The upper arm of a robot is a tube with a joint at each end. This piece joins the tube to a joint housing. Heights are from the face where it meets the housing, z = 0, with the tube toward +z.

- Housing flange: 85 mm across, 71 mm bore, with six radial slots 12 mm wide and 1.5 mm deep, every 60°.
- A split clamp ring draws the two flanges together. It needs an 85 mm rim, 3 mm thick at its edge, with a 15° flank behind it, and a neck of at most 77 mm up to z = 7.
- A rubber ring seals against a shoulder at z = 7, which continues the housing's 116 mm outside.
- Tube: 85 mm across, its end at z = 26, bored to 80.6 mm for 19 mm. A keyway 3.04 mm wide reaches radius 41.3, in line with a slot.
- Load: 200 N m, in bending or twist.
- Wires need a 60 mm clear way.
- 8,000 a year.

The piece has to turn a clamped 116 mm joint into an 85 mm tube and carry 200 N m. It is round apart from its teeth and one hole, so it is turned from 6061-T6, and the teeth are milled.

Six teeth, 11.88 mm wide and 1.2 mm high, enter the slots with 0.06 mm on each flank. They stay clear of the slot floors, so the faces meet first. The neck behind the rim is the thinnest section, 3 mm between radii 35.5 and 38.5. There 200 N m of bending gives 16 MPa.

From the shoulder the outside narrows in a cone and runs into the tube's diameter with a 6 mm radius. An 80.5 mm spigot, 18 mm long, leaves 0.05 mm all round for adhesive. In twist the bond sees 200,000 / (2π × 40.25² × 17) = 1.2 MPa, little for a structural epoxy. A cross hole takes a 3 mm dowel that fits the keyway and sets the angle while the adhesive cures.

The part in OpenSCAD (millimetres):

```openscad
// Upper flare.

$fn = 180;

SPIGOT_PLAY = 0.05;
LEAD = 0.4;  // lead-in chamfers

// the radial dowel that clocks a wrist seam or a tube's end
KEY_LENGTH = 6;
KEY_SEAT = 2.97;

BAND = 14;

WIDE_R = 58;
WIDE_RIM_R = 42.5;
WIDE_NECK_R = 38.5;
WIDE_BORE_R = 35.5;

LIP = 3;
FLANK = 15;
TEETH = 6;
TOOTH_W = 12;
TOOTH_H = 1.2;
TOOTH_PLAY = 0.06;  // on each flank: the teeth clock a seam, and back up the friction of its clamped faces
HALF = BAND / 2;

UPPER_R = 42.5;
UPPER_FLARE = 19;

// the tubes' ends are bonded into bored seats, and clocked by one keyway
BOND = 18;
BORED_WALL = 2.2;
KEYED_WALL = 1.2;

root = HALF + UPPER_FLARE;
spigot = UPPER_R - BORED_WALL - SPIGOT_PLAY;

function lip_at(r) = LIP + (WIDE_RIM_R - r) * tan(FLANK);

// The points of a clockwise arc of radius r from a to b.
function arc(a, b, r, steps = 16) =
    let (
        chord = b - a,
        half = norm(chord) / 2,
        centre = (a + b) / 2 + [chord[1], -chord[0]] / (2 * half) * sqrt(r * r - half * half),
        start = atan2(a[1] - centre[1], a[0] - centre[0]),
        sweep = 2 * asin(half / r)
    )
    [for (i = [0 : steps]) centre + r * [cos(start - sweep * i / steps), sin(start - sweep * i / steps)]];

// The outside of a V-flange whose face lies at z = 0, with its teeth below.
toothed_flange_outline = [
    [WIDE_RIM_R - LEAD, -TOOTH_H],
    [WIDE_RIM_R, -TOOTH_H + LEAD],
    [WIDE_RIM_R, LIP],
    [WIDE_NECK_R, lip_at(WIDE_NECK_R)]
];

// From the toothed face at z = 0, over the flare, to the spigot that is bonded into the tube.
module flare() {
    outer = concat(
        toothed_flange_outline,
        [[WIDE_NECK_R, HALF], [WIDE_R, HALF], [WIDE_R, HALF + 2]],
        arc([UPPER_R + 1.8, root - 4.4], [UPPER_R, root], 6),
        [[spigot, root], [spigot, root + BOND - 1], [spigot - 0.5, root + BOND]]
    );
    inner = [
        [spigot - 4, root + BOND],
        [spigot - 4, root - 6],
        [WIDE_BORE_R, HALF + 3],
        [WIDE_BORE_R, -TOOTH_H]
    ];
    rotate_extrude()
        polygon(concat(outer, inner));
}

// The gaps between the teeth.
module tooth_gaps() {
    translate([0, 0, -2 * TOOTH_H])
        linear_extrude(2 * TOOTH_H)
            difference() {
                circle(WIDE_RIM_R + 1);
                circle(WIDE_BORE_R - 1);
                for (i = [0 : TEETH - 1])
                    rotate(i * 360 / TEETH)
                        translate([WIDE_NECK_R, 0])
                            square([16, TOOTH_W - 2 * TOOTH_PLAY], center = true);
            }
}

module key_hole() {
    translate([UPPER_R - KEYED_WALL - 0.1 - KEY_LENGTH, 0, root + BOND / 2])
        rotate([0, 90, 0])
            cylinder(d = KEY_SEAT, h = KEY_LENGTH);
}

difference() {
    flare();
    tooth_gaps();
    key_hole();
}
```
